A crawler's front wheel turns between two sliding arms, which move together to tension the track. Only the outer arm is pushed, by a bolt. This part ties the arms together so that the inner one follows.

Requirements, measured from the wheel's axis:
- It fits between the arms' inner faces, 72 mm apart.
- Each arm is 15 mm thick and has two holes for M8 × 30 countersunk screws, 113 behind the axis and 18 above and below it.
- The wheel's rim has a radius of 100 and must not touch. The arms end at 125.
- The track pulls the wheel back with up to 1.7 kN, midway between the arms. Half of that has to cross to the pushed arm, 87 mm between arm centres.
- Wet and muddy surroundings.
- 20 a year.

Carrying 850 N across 87 mm makes a bending moment of 74 N m, so the joint must be stiff in the direction of travel. The room there runs from the rim at 100 to the arms' ends at 125. A bar 20 mm deep, centred on the screws at 113, fills 103 to 123 and clears the wheel by 3 mm.

I saw it 56 mm high from 20 mm plate of 6061 and face it to 72 mm, so only its ends need machining. The stress is 74,000 / (56 × 20² / 6) = 20 MPa. The height of 56 leaves 10 mm from each screw's centre to the edge.

Both ends have two M8 threads, 18 mm deep. The screws reach 15 mm into them, nearly twice their diameter, which aluminium threads want. The faced ends matter most: they set the arms parallel.

The part in build123d (millimetres):

```python
"""Crosshead. The origin is the bar's middle, 113 behind the wheel's axis; x runs along the travel, y upright and z from arm to arm."""

import math
from functools import cache
from build123d import *

SIDES = (-1, 1)
FORK_HALF_W = 56
YOKE_PLAY = 1
CHEEK_T = 4
SLIDER_T = 15
CROSSHEAD = (20, 56)
CROSSHEAD_SCREWS = [(0, -18), (0, 18)]
PITCH = {3: 0.5, 4: 0.7, 5: 0.8, 6: 1, 8: 1.25, 10: 1.5, 12: 1.75, 16: 2}
TAP_DRILL = {3: 2.5, 4: 3.3, 5: 4.2, 6: 5, 8: 6.8, 10: 8.5, 12: 10.2, 16: 14}
CUT = Mode.SUBTRACT
CENTRE = [(0, 0)]


def rounds(d, z0, z1, at=CENTRE, on=Plane.XY, mode=Mode.ADD):
    with Locations(*[on.location * Pos(x, y, (z0 + z1) / 2) for x, y in at]):
        Cylinder(d / 2, abs(z1 - z0), mode=mode)


def holes(d, z0, z1, at=CENTRE, on=Plane.XY):
    rounds(d, z0, z1, at, on, CUT)


def drill_depth(size, depth):
    return math.ceil(depth + 3 * PITCH[size])


def tapped(size, face, depth, at=CENTRE, on=Plane.XY):
    """Blind threads from that face; a negative depth goes down."""
    holes(size, face, face + depth, at, on)
    holes(TAP_DRILL[size], face, face + math.copysign(drill_depth(size, abs(depth)), depth), at, on)


YOKE_FACE = FORK_HALF_W - CHEEK_T - YOKE_PLAY
YOKE_HALF_W = YOKE_FACE - SLIDER_T
CROSSHEAD_THREAD = 18


@cache
def make_crosshead():
    with BuildPart() as bar:
        Box(*CROSSHEAD, 2 * YOKE_HALF_W)
        for side in SIDES:
            tapped(8, side * YOKE_HALF_W, -side * CROSSHEAD_THREAD, CROSSHEAD_SCREWS)
    return bar.part


result = make_crosshead()
```
